This is the uppermost hoop of a rotary dredging cutter. It ties six toothed blades and six plain bars into a cage.

Measure from the cutter's axis, at the hoop's mid-plane. The blades are 20 mm thick and evenly spaced, and lean 12° from the axis, so that here each stands 38 mm to one side of its radial line. The bars are 12 mm thick, upright, and halfway between. Both have back edges 232 mm out, measured along the radial line; the blade tips reach 292 mm. A motor of 105 mm radius stands inside, and loosened silt must pass between it and the hoop.

One blade tip may take the whole stall torque of 3,000 N m. Two a year, one for each hand of cutter.

Blades and bars have to be held at the right angle while they are welded, so the hoop locates them itself. It has twelve slots open to the outside, with their floors 232 mm out: 18 mm deep for the bars, and 13 to 17 mm for the blades, which stand where the rim curves away. The bar slots are 12.8 mm wide. The blade slots are 23.8 mm, because a blade leaning 12° through 12 mm of plate needs more than its own thickness. Both leave 0.8 mm of play round plate of nominal thickness. Rolled plate can be 0.5 mm over, and a play of 0.2 mm would then keep blades and bars out. With blades, bars and hoop all 0.5 mm over, 0.3 mm is left at the bars and just under 0.2 mm at the blades. The same blades and bars also sit in the lower hoops and the cage's bottom disc, whose designers are asked for the same 0.8 mm.

The outer radius is 250 mm and the inner 205 mm, which leaves 100 mm round the motor for silt. Behind a slot at least 27 mm of width remains. A stalled tip brings 3,000 / 0.292 = 10.3 kN at about 73 mm from that section's middle. Shared by both sides, it bends the ring to roughly 260 MPa. Wear plate of 450 HB carries that with room for abrasion.

It is laser-cut and welded warm. Turned over, the same piece suits the other hand.

The part in build123d (millimetres):

```python
"""Cutter ring A. The cutter's axis is z, and the hoop's mid-plane lies at z = 6."""

from functools import cache
from math import cos, radians, tan
from build123d import *

PLATE_T = 12
RINGS = ((-25, 250), (-115, 240), (-205, 230), (-295, 220))  # place along the axis, outer radius
RING_WIDE = 45
RING_SLOT = 18
BLADES = 6
BLADE_SLANT = 12
BLADE_MID = -205
BLADE_T = 20
BAR_T = 12
SLOT_PLAY = 0.8  # rolled plate can be 0.5 over its nominal thickness


def cutter_slots(place, radius, thickness):
    """Slots for the slanted blades, and for the bars between them."""
    slant = radians(BLADE_SLANT)
    wide = BLADE_T / cos(slant) + thickness * tan(slant) + SLOT_PLAY
    with PolarLocations(0, BLADES):
        with Locations((radius - RING_SLOT, (place - BLADE_MID) * tan(slant))):
            Rectangle(2 * RING_SLOT, wide, align=(Align.MIN, Align.CENTER), mode=Mode.SUBTRACT)
    with PolarLocations(radius - RING_SLOT, BLADES, 180 / BLADES):
        Rectangle(2 * RING_SLOT, BAR_T + SLOT_PLAY, align=(Align.MIN, Align.CENTER), mode=Mode.SUBTRACT)


@cache
def cutter_ring(k):
    place, radius = RINGS[k]
    with BuildPart() as hoop:
        with BuildSketch():
            Circle(radius)
            Circle(radius - RING_WIDE, mode=Mode.SUBTRACT)
            cutter_slots(place, radius, PLATE_T)
        extrude(amount=PLATE_T)
    return hoop.part


result = cutter_ring(0)
```
